A toy robot needs a face. The head is an ornament without drive or wiring, made as a front and a back that are joined at the factory. This is the front.

Datum: middle of the head, on the seam; x across, y up.
- Back piece: four pins, 2.2 mm across and 2.8 mm long, at x ±7 and ±45, y 0; glued.
- Body: a hexagon socket, 5.6 mm across flats and 4 mm deep, its mouth at y -12.6 and its axis on the seam, with three small ribs that grip. The child plugs the head in by hand.
- Two self-adhesive eyes, 20 mm across, stuck on by the child.
- A child may twist the head with about 0.5 N m.
- Indoor use; 100,000 a year.

As a hollow ABS moulding with walls of about 1.6 mm, the head stays light on its single plug. The tool opens toward the face, so all the relief points forward and needs no slides.

Each eye has a recess 0.5 mm deep and 21.2 mm across. It shows the child where the sticker goes and covers a small error in placing. Between the eyes are a cassette slot, two panels, vents and buttons; at the sides are ear cups, joined by a headband.

Half of a solid hexagon peg, 5.5 mm across flats and 4 mm long, hangs below. Glued to its other half and taken as a round bar, it sees 500 N mm / 32.7 mm³ = 15 MPa from the child's twist. A chamfer leads it in, and a sloped root spreads the load into the shell.

Four posts with 2.3 mm sockets take the back's pins and align the seam for gluing.

The part in build123d (millimetres):

```python
"""Head front."""

from functools import cache
from math import radians, tan
from build123d import *

CUT = Mode.SUBTRACT
DRAFT, RIB_DRAFT = 1, 0.6
ROOT_R = 0.5
LEAD_IN = 0.3
PLAY = 0.2                      # the sockets for the back's pins take half of this, on the diameter
GRIP_L = 3
HEAD_WALL = 1.6
EYE_X, EYE_BOX_W, EYE_BOX_H, EYE_BOX_D, EYE_D, EYE_RECESS = 24.4, 24.8, 25.2, 11.5, 20, 0.5
DECK_TOP, DECK_D = 11, 9.5
RIVET_D, RIVET_PITCH, RIVET_H = 3.7, 19.3, 0.9
EAR_X, EAR_R, CUP_R, EAR_FLATTEN = (35, 45.5, 49.4, 53.6), 14.8, 11.6, 0.8
EAR_GROOVE_X, EAR_GROOVE_W, EAR_GROOVE_L = 41.2, 2.4, 24
BAND_X, BAND_T, BAND_D, BAND_R = 42.6, 4.2, 3.2, 12.5
PAD_L, PAD_TOP, PAD_H, PAD_D, PAD_R = 53.6, 33.5, 8.2, 5.4, 185
HEAD_PINS = [(-45, 0), (-7, 0), (7, 0), (45, 0)]
HEAD_PIN_D = 2.2
NECK_AF = 5.5
NECK_L = 4
CASSETTE_W, CASSETTE_Y, CASSETTE_FRAME, CASSETTE_H = 18.4, (2.8, 7.8), 1.25, 1
PANEL_X, PANEL_Y, TRIM_DEPTH = (5.8, 10.6), (-11, 1.3), 0.6
VENT_W, VENT_H, VENT_TOP, VENT_PITCH, VENTS = 9, 1.7, 0.2, 2.6, 3
BUTTON_D, BUTTON_H, BUTTON_X, BUTTON_Y = 3.3, 1.3, 3.1, -8.1


def rect(x0, x1, y0, y1, r=0):
    """Sketch: a rectangle between its sides, with corners of radius r."""
    with BuildSketch() as sketch:
        with Locations(((x0 + x1) / 2, (y0 + y1) / 2)):
            Rectangle(abs(x1 - x0), abs(y1 - y0))
        if r:
            fillet(sketch.vertices(), r)
    return sketch.sketch


def discs(d, *centres):
    """Sketch: circles of one diameter."""
    with BuildSketch() as sketch:
        with Locations(*(centres or [(0, 0)])):
            Circle(d / 2)
    return sketch.sketch


def outline(*corners):
    """Sketch: a polygon through corners (x, y), or (x, y, radius) for a round one."""
    points = [c[:2] for c in corners]
    clockwise = sum(a[0] * b[1] - b[0] * a[1] for a, b in zip(points, points[1:] + points[:1])) < 0
    with BuildSketch() as sketch:
        Polygon(*(points[::-1] if clockwise else points), align=None)
        for x, y, *radius in corners:
            if any(radius):
                fillet(sketch.vertices().sort_by_distance((x, y, 0))[0], radius[0])
    return sketch.sketch


def symmetric(*corners):
    """Sketch: a polygon from the corners of its +x half."""
    return outline(*corners, *[(-c[0], *c[1:]) for c in corners[::-1]])


def hexagon(across_flats):
    with BuildSketch() as sketch:
        RegularPolygon(across_flats / 2, 6, major_radius=False)
    return sketch.sketch


def inset(sketch, by):
    with BuildSketch() as smaller:
        add(sketch)
        offset(amount=-by, kind=Kind.INTERSECTION)
    return smaller.sketch


def pull(sketch, start, end, taper=0, mode=Mode.ADD, on=Plane.XY):
    """Feature: extrudes a sketch between two levels over a plane; it narrows toward the end by the draft angle."""
    plane = on.offset(start)
    way = plane.z_dir * (1 if end > start else -1)
    features = []
    for face in sketch.faces():
        with BuildPart() as feature:
            extrude(plane * face, abs(end - start), dir=way)
            if taper:
                sides = [f for f in feature.faces() if abs(f.normal_at().dot(way)) < 0.5]
                draft(sides, Plane(plane.origin, z_dir=way), taper)
        features.append(feature.part)
    add(features, mode=mode)


def lead_in(d, level, inward, *centres):
    """Feature: a chamfer at the mouth of bores that run from a level, up (1) or down (-1)."""
    pull(discs(d + 2 * LEAD_IN, *centres), level, level + inward * 1.4 * LEAD_IN, 45, CUT)


def rim(part, level, axis=Axis.Z):
    """The edges of a part that lie at one level."""
    k = [Axis.X, Axis.Y, Axis.Z].index(axis)
    return [e for e in part.edges() if all(abs(tuple(e @ t)[k] - level) < 1e-4 for t in (0, 0.4, 1))]


def slope(length, angle=DRAFT):
    return length * tan(radians(angle))


def ear(inward=0):
    """Half of the +x ear cup, or of what lies so far inside it: a stepped barrel, flattened front to back."""
    x0, x1, x2, x3 = EAR_X
    r, cup = EAR_R - inward, CUP_R - inward
    with BuildPart() as barrel:
        with BuildSketch():
            if inward > 1:
                add(outline((x0 - 1, 0), (x0 - 1, r - 1.5), (x1, r), (x2 - inward + 0.3, r - 0.1), (x2 - inward + 0.7, cup + 0.2), (x3, cup - 1), (x3, 0)))
            else:
                add(outline((x0, 0), (x0, r - 1.3), (x1 - 5, r - 0.2, 20), (x1, r - 0.5), (x1 + 0.3, r + 0.1, 0.8), (x2, r + 0.1, 2.8), (x2 + 0.1, cup - 0.3),
                            (x2 + 0.6, cup + 0.2, 0.8), (x3, cup - 0.3, 2.2), (x3 + 0.3, 0)))
        revolve(axis=Axis.X, revolution_arc=180)
        scale(by=(1, 1, EAR_FLATTEN), about=(0, 0, 0))
        split(bisect_by=Plane((x3 + 0.05 - inward * EAR_FLATTEN, 0, 0), z_dir=(1, 0, slope(1))), keep=Keep.BOTTOM)
    return barrel.part


def pad_outline(inward=0):
    """Sketch: the curved pad in the middle of the headband."""
    with BuildSketch() as pad:
        with Locations((0, PAD_TOP - PAD_R)):
            Circle(PAD_R - inward)
            Circle(PAD_R - PAD_H + inward, mode=CUT)
        add(symmetric((PAD_L / 2 - inward - 1.2, PAD_TOP - 2 * PAD_H), (PAD_L / 2 - inward + 0.2, PAD_TOP + 1)), mode=Mode.INTERSECT)
    return pad.sketch


def neck_plane():
    """Across the hexagon peg under the head: levels run up its y."""
    return Plane((0, -EYE_BOX_H / 2, 0), x_dir=(1, 0, 0), z_dir=(0, 1, 0))


@cache
def head_half():
    """What front and back share: two eye boxes, the deck between them, ear cups, headband and half of the hexagon peg."""
    w, h, t = EYE_BOX_W / 2, EYE_BOX_H / 2, HEAD_WALL
    with BuildPart() as box:
        pull(rect(EYE_X - w, EYE_X + w, -h, h), 0, EYE_BOX_D, DRAFT)
        fillet([e for e in box.edges() if e.center().Z > 1], 0.4)
    with BuildPart() as deck:
        pull(rect(-EYE_X + w - 1, EYE_X - w + 1, -h, DECK_TOP), 0, DECK_D, DRAFT)
        fillet(deck.edges().group_by(Axis.Z)[-1].sort_by(Axis.Y)[-1], 1.2)
    with BuildPart() as band:
        end, top = PAD_L / 2 - 1.5, PAD_TOP - 3.9
        drop = slope(BAND_X - end, 8)
        pull(outline((BAND_X, EAR_R - 2), (BAND_X, top - drop, BAND_R), (end, top), (end, top - BAND_T), (BAND_X - BAND_T, top - BAND_T - drop + 0.8, BAND_R - BAND_T), (BAND_X - BAND_T, EAR_R - 2)),
             0, BAND_D, 2 * DRAFT)
        fillet(rim(band, BAND_D), 0.7)
    with BuildPart() as pad:
        pull(pad_outline(), 0, PAD_D, 2 * DRAFT)
        fillet([e for e in pad.edges() if e.center().Z > 1], 0.8)
    with BuildPart() as groove:
        pull(rect(EAR_GROOVE_X - EAR_GROOVE_W / 2, EAR_GROOVE_X + EAR_GROOVE_W / 2, -EAR_GROOVE_L / 2, EAR_GROOVE_L / 2, 1.1), 4, EAR_R, -2 * DRAFT)
        add(ear(0.9), mode=CUT)
    with BuildPart() as side:
        add(ear())
        add(groove.part, mode=CUT)
        add([box.part, band.part])
        add(ear(2.2), mode=CUT)
        pull(rect(EYE_X - w + t, EYE_X + w - t, -h + t, h - t), 0, EYE_BOX_D - t - 0.2, DRAFT, CUT)
    with BuildPart() as neck:
        pull(hexagon(NECK_AF), -NECK_L, t / 2, on=neck_plane())
        chamfer(rim(neck, -h - NECK_L, Axis.Y), LEAD_IN)
        pull(hexagon(NECK_AF + 2 * ROOT_R), ROOT_R / 2, -ROOT_R, 45, on=neck_plane())
        split(bisect_by=Plane.XY)
    with BuildPart() as half:
        add(side.part)
        mirror(about=Plane.YZ)
        add([deck.part, pad.part, neck.part])
        pull(rect(-EYE_X, EYE_X, -h + t, DECK_TOP - t), 0, DECK_D - t, DRAFT, CUT)
        pull(pad_outline(t), 0, PAD_D - t, 2 * DRAFT, CUT)
    return half.part


def head_posts(d):
    """Feature: posts from the inside of the shell to the seam."""
    for x, y in HEAD_PINS:
        pull(discs(d, (x, y)), 0, (EAR_R * EAR_FLATTEN - 1.3) if abs(x) > EAR_X[0] else DECK_D - 1.2, -RIB_DRAFT)


eyes = [(-EYE_X, 0), (EYE_X, 0)]
with BuildPart() as rivet:
    pull(discs(RIVET_D), 0, RIVET_H, 8)
    fillet(rim(rivet, RIVET_H), 0.5)
with BuildPart() as button:
    pull(discs(BUTTON_D), 0, BUTTON_H, 5)
    fillet(rim(button, BUTTON_H), 0.6)
with BuildPart() as head:
    add(head_half())
    # Eye recesses, each with four dummy rivets
    pull(discs(EYE_D + 1.2, *eyes), EYE_BOX_D, EYE_BOX_D - EYE_RECESS, 20, CUT)
    with Locations(*[(x, y, EYE_BOX_D) for x, y in eyes]):
        with GridLocations(RIVET_PITCH, RIVET_PITCH, 2, 2):
            add(rivet.part)
    # Cassette slot, two side panels, a louvre and two buttons
    frame = rect(-CASSETTE_W / 2, CASSETTE_W / 2, *CASSETTE_Y, 0.5)
    pull(frame, DECK_D, DECK_D + CASSETTE_H, 10)
    pull(inset(rect(-CASSETTE_W / 2, CASSETTE_W / 2, *CASSETTE_Y), CASSETTE_FRAME), DECK_D + CASSETTE_H, DECK_D, 10, CUT)
    for side in (-1, 1):
        pull(rect(side * PANEL_X[0], side * PANEL_X[1], *PANEL_Y, 0.4), DECK_D, DECK_D - TRIM_DEPTH, 15, CUT)
    for k in range(VENTS):
        y = VENT_TOP - k * VENT_PITCH
        pull(rect(-VENT_W / 2, VENT_W / 2, y - VENT_H / 2, y + VENT_H / 2, 0.6), DECK_D, DECK_D - TRIM_DEPTH, 15, CUT)
    with Locations((-BUTTON_X, BUTTON_Y, DECK_D), (BUTTON_X, BUTTON_Y, DECK_D)):
        add(button.part)
    # Sockets for the back's pins
    head_posts(HEAD_PIN_D + 2.2)
    pull(discs(HEAD_PIN_D + PLAY / 2, *HEAD_PINS), 0, GRIP_L, mode=CUT)
    pull(discs(HEAD_PIN_D + PLAY / 2, *HEAD_PINS), GRIP_L, DECK_D - 2, DRAFT, CUT)
    lead_in(HEAD_PIN_D + PLAY / 2, 0, 1, *HEAD_PINS)

result = head.part
```
